An inspection robot runs along an overhead rail. At each rail joint a hanger comes down beside the rail, and this spacer holds it clear of the passing wheels.

Requirements:
- It sits between the rail's flat side and the hanger's flat face. Two M8 bolts pass through hanger, spacer and rail side. They lie 50 mm apart along the rail; their common axis is the height datum.
- Wheel flanges pass 19 mm above the datum, and roller posts pass 19.5 mm below it.
- The wheel hubs stand out 16 mm from the rail's side. The hanger must stand at least 35 mm from the rail.
- Loads at the rail's middle, 15 mm inside its side face: 315 N downward; or 165 N downward while the robot is pushed sideways with 150 N, 195 mm below the datum.
- Damp air with ammonia.
- 150 a year.

The passing parts leave a slot 38.5 mm high, and the hanger has to stand well out. A plain block does this: 40 mm across, 80 mm along the rail and 30 mm high. It leaves 4 mm under the flanges and 4.5 mm over the posts. The 40 mm puts the hanger 24 mm beyond the hubs, which allows for sway.

The weight hangs 55 mm from the hanger's face. A push toward the hanger is the worst case: it tips the block there with 150 × 195 + 165 × 55 = 38 N m. The bolts lie at mid-height, 15 mm above the lower edge, so together they see about 2,550 N, little for two M8.

I saw it from 40 × 30 flat bar of 6063-T6, so four faces come finished from the stock, and drill two 9 mm holes in a jig. Solid aluminium stands the barn air without a coating.

The model, in OpenSCAD:

```openscad
// Side block. Holds the side hanger clear of the wheels

$fn = 96;

CLEAR_8 = 9;
SPLICE_PITCH = 50;
SIDE_BLOCK = [40, 80, 30];
eps = 0.01;

module splice_bolts(x, z) {
    for (s = [-1, 1])
        translate([x, s * SPLICE_PITCH / 2, z])
            rotate([0, -90, 0])
                children();
}

difference() {
    cube(SIDE_BLOCK, center = true);
    splice_bolts(0, 0)
        cylinder(d = CLEAR_8, h = SIDE_BLOCK[0] + 2 * eps, center = true);
}
```
